- One of three bars that hold a drone's lift motor; this one runs inward to the body.
- Datum: the motor's axis and the bar's middle plane.
- Motor end: clamped between two plates 80 mm apart by M6 screws at 45 and 85 mm from the axis, each inside a 12 mm sleeve. It passes through a slot 20.3 mm wide and 80.3 mm high in a ring of 206 mm diameter.
- The two other bars come in at 101 degrees to either side and end 30 mm from the axis.
- Body end: a fitting, made to suit the bar, begins 655 mm from the axis, with a tongue glued into the bar. It carries a pivot bearing at 697 mm.
- Loads at the pivot: 122 N vertical and up to 80 N sideways.
- The motor's cable is tied along the underside.
- Sits in the propeller's downwash, outdoors. 60 needed each year.

Rectangular tube, 80 x 20 mm and stood on edge, fills the clamp's height and the ring's slot, yet shows the downwash only 20 mm. I use 6061-T6 with a 1.5 mm wall, sawn to 625 mm, drilled and anodised.

The weakest section is at the outer screw, where a 12.1 mm hole pierces both narrow faces. The vertical load gives 122 x 612 / 3640 = 21 MPa there. The sideways load adds about 23 MPa. Both together stay far below yield, so a thicker wall would only add mass.

Such a thin tube would be crushed by the clamp screws. The two holes therefore let full-height sleeves through, and these carry the squeeze from plate to plate. The far end is a plain square cut: its open bore takes the fitting, which needs no further holes.

The part in CadQuery (millimetres):

```python
"""Radial bar."""

import cadquery as cq

BAR_H, BAR_T, BAR_WALL, BAR_CORNER = 80, 20, 1.5, 2
BAR_START, BAR_SCREWS = 30, (45, 85)  # from the motor's axis
BAR_SLEEVE_D = 12
RADIAL_END = 655  # motor to the inner end of the radial bar
end = RADIAL_END

bore = (
    cq.Workplane("YZ", origin=(BAR_START, 0, 0))
    .rect(BAR_T - 2 * BAR_WALL, BAR_H - 2 * BAR_WALL)
    .extrude(end - BAR_START)
    .edges("|X")
    .fillet(BAR_CORNER - BAR_WALL)
)
screw_holes = (
    cq.Workplane("XY")
    .pushPoints([(x, 0) for x in BAR_SCREWS])
    .circle(BAR_SLEEVE_D / 2 + 0.05)
    .extrude(BAR_H, both=True)
)
tube = (
    cq.Workplane("YZ", origin=(BAR_START, 0, 0))
    .rect(BAR_T, BAR_H)
    .extrude(end - BAR_START)
    .edges("|X")
    .fillet(BAR_CORNER)
    .cut(bore)
    .cut(screw_holes)
)

result = tube
```
